- First gear of a prosthetic hand's drive, on the motor's shaft.
- Shaft: 1.5 mm, plain and round, ending 4.5 mm above the mounting plate's top face (datum).
- Mating wheel: acetal, 72 teeth, module 0.3, 15° left-hand helix, profile shift −0.4. It lies from 0.7 to 4.7 mm above the datum, its axis 12.73 mm away.
- Reduction wanted: 7.2:1.
- Motor and pinion go in together from below, through a 6 mm hole in the plate.
- 8,500 rpm unloaded; 12.8 mN m at stall, in both directions.
- It must run quietly, in grease.
- 300 needed a year.

72 teeth and 7.2:1 leave 10 teeth, module 0.3, with a right-hand helix of 15°. A shift of +0.4 balances the wheel's, so the standard centre distance holds. It also keeps so small a gear from being undercut.

The tip diameter is then 3.95 mm, which passes the 6 mm hole. The root is 2.6 mm, so a 1.55 mm bore leaves 0.5 mm of metal. That is too thin for a press fit, and I bond the pinion instead. At stall the joint carries 12.8 / 0.75 = 17 N over about 20 mm², less than 1 MPa.

Tooth load is 12.8 / 1.55 = 8 N, which brass carries easily. C360 also cuts cleanly at this size and runs well on acetal. The blank is turned and drilled, then hobbed on its bore so that the teeth run true to the shaft.

It is 4.4 mm long, from 0.3 to 4.7 mm above the datum, and so covers the whole width of the wheel.

CAD program (FreeCAD, mm):

```python
"""Motor pinion. z = 0 is the middle of the mounting plate, 1.5 mm below the datum."""

import math
import FreeCAD as App
import Part
from FreeCAD import Vector

GLUE = 0.05
STAGES = [(0.3, 10, 72, 15, 0.4), (0.4, 11, 62, 15, 0.35), (0.5, 11, 63, 0, 0.35), (0.8, 10, 56, 0, 0.4)]
BACKLASH = 0.04
PINION_Z = [(1.8, 6.2), (6.2, 11.5), (1.6, 6.8), (11.3, 19.9)]
WHEEL_Z = [(2.2, 6.2), (6.9, 11), (1.8, 6.3), (11.5, 17.5)]
HAND_SHAFT_D = 1.5


def polar(r, angle, z):
    return Vector(r * math.cos(math.radians(angle)), r * math.sin(math.radians(angle)), z)


def pitch_radius(stage, wheel):
    module, pinion_teeth, wheel_teeth, helix, _ = STAGES[stage]
    return module * (wheel_teeth if wheel else pinion_teeth) / math.cos(math.radians(helix)) / 2


def tip_radius(stage, wheel):
    module, *_, shift = STAGES[stage]
    return pitch_radius(stage, wheel) + module * (1 - shift if wheel else 1 + shift)


def gear(stage, wheel):
    """A stage's pinion or wheel: 20 degree involute teeth, one of them on +x where z is 0. Pinions are right-handed."""
    module, pinion_teeth, wheel_teeth, helix, shift = STAGES[stage]
    teeth, shift, (low, high) = (wheel_teeth, -shift, WHEEL_Z[stage]) if wheel else (pinion_teeth, shift, PINION_Z[stage])
    pitch, tip = pitch_radius(stage, wheel), tip_radius(stage, wheel)
    root, pressure = tip - 2.25 * module, math.atan(math.tan(math.radians(20)) / math.cos(math.radians(helix)))
    base, involute = pitch * math.cos(pressure), lambda a: math.tan(a) - a
    half = (math.pi / 2 + 2 * shift * math.tan(math.radians(20))) / teeth - BACKLASH / 2 / pitch
    flank = [(r, math.degrees(half + involute(pressure) - involute(math.acos(min(base / r, 1))))) for r in (root, (root + tip) / 2, tip)]
    twist = (-1 if wheel else 1) * math.degrees(math.tan(math.radians(helix)) / pitch)
    edges, step = [], 360 / teeth
    for k in range(teeth):
        rise, fall = ([polar(r, k * step + low * twist + side * a, low) for r, a in flank] for side in (-1, 1))
        edges += [Part.Arc(*rise).toShape(), Part.makeLine(rise[2], fall[2]), Part.Arc(*fall[::-1]).toShape(),
                  Part.makeLine(fall[0], polar(root, (k + 1) * step + low * twist - flank[0][1], low))]
    profile = Part.Wire(edges)
    if helix:
        spine = Part.Wire([Part.makeLine(Vector(0, 0, low), Vector(0, 0, high))])
        guide = Part.makeHelix(360 / abs(twist), high - low, 1, 0, wheel)
        guide.translate(Vector(0, 0, low))
        pipe = Part.BRepOffsetAPI.MakePipeShell(spine)
        pipe.setAuxiliarySpine(Part.Wire(guide.Edges), True, 0)
        pipe.add(profile)
        pipe.build()
        pipe.makeSolid()
        return pipe.shape()
    return Part.Face(profile).extrude(Vector(0, 0, high - low))


low, high = PINION_Z[0]
bore = Part.makeCylinder((HAND_SHAFT_D + GLUE) / 2, high - low + 2, Vector(0, 0, low - 1))
pinion = gear(0, False).cut(bore)

result = pinion
Part.show(result)
```
